- One of two level rails, 120 mm apart in height, that join the columns of a gait trainer in front of the user and carry the seat's bracket.
- Datum: the machine's middle plane, the columns' front faces and the rail's mid-height.
- Ends: square against plates whose front faces are 8 mm ahead of the columns, centred 369 mm to each side.
- Middle: its rear face is 125 mm ahead of the columns. A 220 × 40 × 6 mm doubler is welded there.
- Four M8 bolts hold the bracket, 31 mm to each side and 10 mm above and below the datum. Each has a spacer 12 mm across, put in from the rear.
- Load: a 900 N user up to 870 mm behind the rails, so 783 N m shared by the pair.
- 600 needed yearly.

A single bent tube avoids welded corners in the path of the seat's load. I choose 40 × 20 × 3 mm, with the 40 upright to match the doubler. The two corners have a 45 mm centreline radius, 2.25 times the 20 mm width that lies in the bend.

The wall follows from the bolts. Their spacers reach 16 mm above and below the middle. A 3 mm wall leaves 17 mm inside, while a 4 mm wall would leave the spacers no play. The 12.2 mm holes that let them in are only in the rear wall. The front wall has 9 mm holes, and the spacers stand against its inside.

The drilled middle is the weak place, so the steel is S355. With the doubler I estimate about 160 MPa there, 2.2 times under yield. The pair should be proved by a load test, because the share between bending and twist depends on how stiffly the columns hold the ends.

The model, in build123d:

```python
"""Guard rail."""

from build123d import *

SIDES = (1, -1)
CLEAR = {3: 3.4, 4: 4.5, 5: 5.5, 6: 6.6, 8: 9, 10: 11}  # ISO 273 medium
TUBE_R = 3
CRUSH_HOLE = 12.2
GUARD_H, GUARD_W, GUARD_X, GUARD_Y, GUARD_BEND = 40, 20, 369, -135, 45
GUARD_WALL = 3
GUARD_PLATE = (48, 204, 8)
STRUT_BOLTS = (62, 20)
HIGH = (Align.CENTER, Align.CENTER, Align.MAX)


def facing(at, way, across=None):
    """The place whose z axis points the given way."""
    return Location(Plane(origin=at, z_dir=way, x_dir=across))


def box_section(width, height, wall):
    with BuildSketch() as section:
        RectangleRounded(width, height, TUBE_R)
        RectangleRounded(width - 2 * wall, height - 2 * wall, max(TUBE_R - wall, 0.5), mode=Mode.SUBTRACT)
    return section.sketch


def bent_tube(path, radius, section):
    """A tube along the corners of a flat path; the section's width lies in the plane of the bends."""
    a, b, c = (Vector(p) for p in path[:3])
    heading = (b - a).normalized()
    with BuildPart() as tube:
        with BuildLine():
            FilletPolyline(*path, radius=radius)
        with BuildSketch(Plane(origin=a, z_dir=heading, x_dir=(c - b) - heading * (c - b).dot(heading))):
            add(section)
        sweep()
    return tube.part


def bores(places, diameter, depth):
    """Holes in the part that is open, from each place down its z axis."""
    with Locations(*places):
        Cylinder(diameter / 2, depth, align=HIGH, mode=Mode.SUBTRACT)


GUARD_PATH = [(-GUARD_X, -GUARD_PLATE[2], 0), (-GUARD_X, GUARD_Y, 0), (GUARD_X, GUARD_Y, 0), (GUARD_X, -GUARD_PLATE[2], 0)]
STRUT_HOLES = [(x * STRUT_BOLTS[0] / 2, z * STRUT_BOLTS[1] / 2) for x in SIDES for z in SIDES]

with BuildPart() as rail:
    add(bent_tube(GUARD_PATH, GUARD_BEND, box_section(GUARD_W, GUARD_H, GUARD_WALL)))
    bores([facing((x, GUARD_Y - GUARD_W / 2, z), (0, -1, 0)) for x, z in STRUT_HOLES], CLEAR[8], GUARD_W)
    bores([facing((x, GUARD_Y + GUARD_W / 2, z), (0, 1, 0)) for x, z in STRUT_HOLES], CRUSH_HOLE, GUARD_WALL)

result = rail.part
```
